An arm upright is welded under a crossbar, both in 25 mm square steel tube, and the joint bends fore and aft with 60 N·m at every full lift and 138 N·m at a stall. Design a stiffener for the back of that joint, so that the crossbar's section stays square over 300,000 lifts.

The datum is the line where the two back faces meet. Above it the crossbar's face is plumb and flat for about 21 mm, before its corner radius. Below it the upright's face slopes backward by 8°. The weld between the tubes is dressed flush on this side. An air tube crosses behind, so stay within 16 mm of the crossbar's back face. The place is dry. We build 40 joints a year.

A flat plate standing on edge bridges both back faces with very little weight. It is laser cut from 3 mm S355, which welds to the tubes and needs no tooling at 40 a year.

Its inner edge follows the joint: 21 mm straight up the crossbar, using all of the flat, then 55 mm down the upright at 8°. It is deepest at the joint itself, 14 mm, where the moment passes from one tube to the other, and that leaves 2 mm to the air tube's limit.

Towards the foot it tapers to 2 mm. The stiffness then fades out along the upright, and the weld does not end at an abrupt step. At the top there is only 21 mm to taper in, so it still stands out 8 mm there. The two outer corners are rounded to 3 mm.

The part in OpenSCAD (millimetres):

```openscad
// Upright gusset. It bridges the back of the joint between upright and crossbar, and keeps the crossbar's section square under the arm's moment.

$fn = 96;

PLATE = 3;
CORNER_R = 3;
UPRIGHT_RAKE = 8;
UPRIGHT_GUSSET_RISE = 21;
UPRIGHT_GUSSET_DROP = 55;
// how far it stands out at its top, at the joint and at its foot
UPRIGHT_GUSSET_TOP = 8;
UPRIGHT_GUSSET_DEPTH = 14;
UPRIGHT_GUSSET_TOE = 2;

x = UPRIGHT_GUSSET_DROP * sin(UPRIGHT_RAKE);
y = -UPRIGHT_GUSSET_DROP * cos(UPRIGHT_RAKE);
corners = [[UPRIGHT_GUSSET_DEPTH, 0], [UPRIGHT_GUSSET_TOP, UPRIGHT_GUSSET_RISE]];

function unit(v) = v / norm(v);

// Arc that rounds an outer corner of a counterclockwise outline
function fillet(before, corner, after, r) =
    let (
        u = unit(before - corner),
        v = unit(after - corner),
        half = acos(u * v) / 2,
        inward = unit(u + v),
        centre = corner + inward * r / sin(half),
        middle = atan2(-inward[1], -inward[0]),
        sweep = 180 - 2 * half,
        steps = ceil($fn * sweep / 360)
    )
    [for (i = [0:steps])
        let (a = middle + sweep * (i / steps - 0.5))
        centre + r * [cos(a), sin(a)]];

module outline() {
    top = [0, UPRIGHT_GUSSET_RISE];
    toe = [x + UPRIGHT_GUSSET_TOE, y];
    polygon(concat(
        [top, [0, 0], [x, y], toe],
        fillet(toe, corners[0], corners[1], CORNER_R),
        fillet(corners[0], corners[1], top, CORNER_R)
    ));
}

module gusset() {
    linear_extrude(height = PLATE)
        outline();
}

gusset();
```
